A floor stand for a spot welder has four uprights, and this is one of them; 1,200 are needed a year. It stands on a plate with a levelling foot, whose M8 stem and 14 mm hexagon nut reach up inside it, and the table rests on its top, 690 mm higher. Rails 30 mm square butt against two neighbouring faces, centred 20 and 675 mm above the lower end, and on some legs also at 300 mm. Machine and load together weigh 1,000 N, and on an uneven floor two legs may carry it all. The stand is used in a dry workshop.

The worst load is 500 N along the leg. The nut and stem have to fit inside, so the leg is a tube, and the square rail ends want faces as wide as themselves. That gives 30 x 30 mm square tube in S235, which welds easily. Its corners are rounded to 3 mm, so only 24 mm of each face is flat: the rails' side walls stand over the rounding, and the weld there has to fill a gap that opens from 0.4 mm at the wall's inside to 3 mm at its outside.

With a 1.5 mm wall the section is about 165 mm2, so the stress is 500 / 165 = 3 MPa. Buckling is no danger either: with pinned ends it would take about 95 kN, and the tube yields at 165 x 235 = 39 kN. Strength would allow a thinner wall, but that is easier to burn through when the rails are welded on. The 27 mm inside clears the nut's 16 mm corners.

The leg is sawn square to 690 mm and has no holes. Any leg fits any corner, so one saw setting makes them all.

CAD program (CadQuery, mm):

```python
"""Leg, lying along x with its middle at the origin; either end can be the lower one."""

import cadquery as cq

TUBE, TUBE_R = 30, 3
TUBE_WALL = 1.5
STAND_TOP = 720
LEG_BOTTOM = 30
LEG_L = STAND_TOP - LEG_BOTTOM

length = LEG_L

bore = (
    cq.Workplane("YZ")
    .rect(TUBE - 2 * TUBE_WALL, TUBE - 2 * TUBE_WALL)
    .extrude(length / 2, both=True)
    .edges("|X")
    .fillet(TUBE_R - TUBE_WALL)
)

tube = (
    cq.Workplane("YZ")
    .rect(TUBE, TUBE)
    .extrude(length / 2, both=True)
    .edges("|X")
    .fillet(TUBE_R)
    .cut(bore)
)

result = tube
```
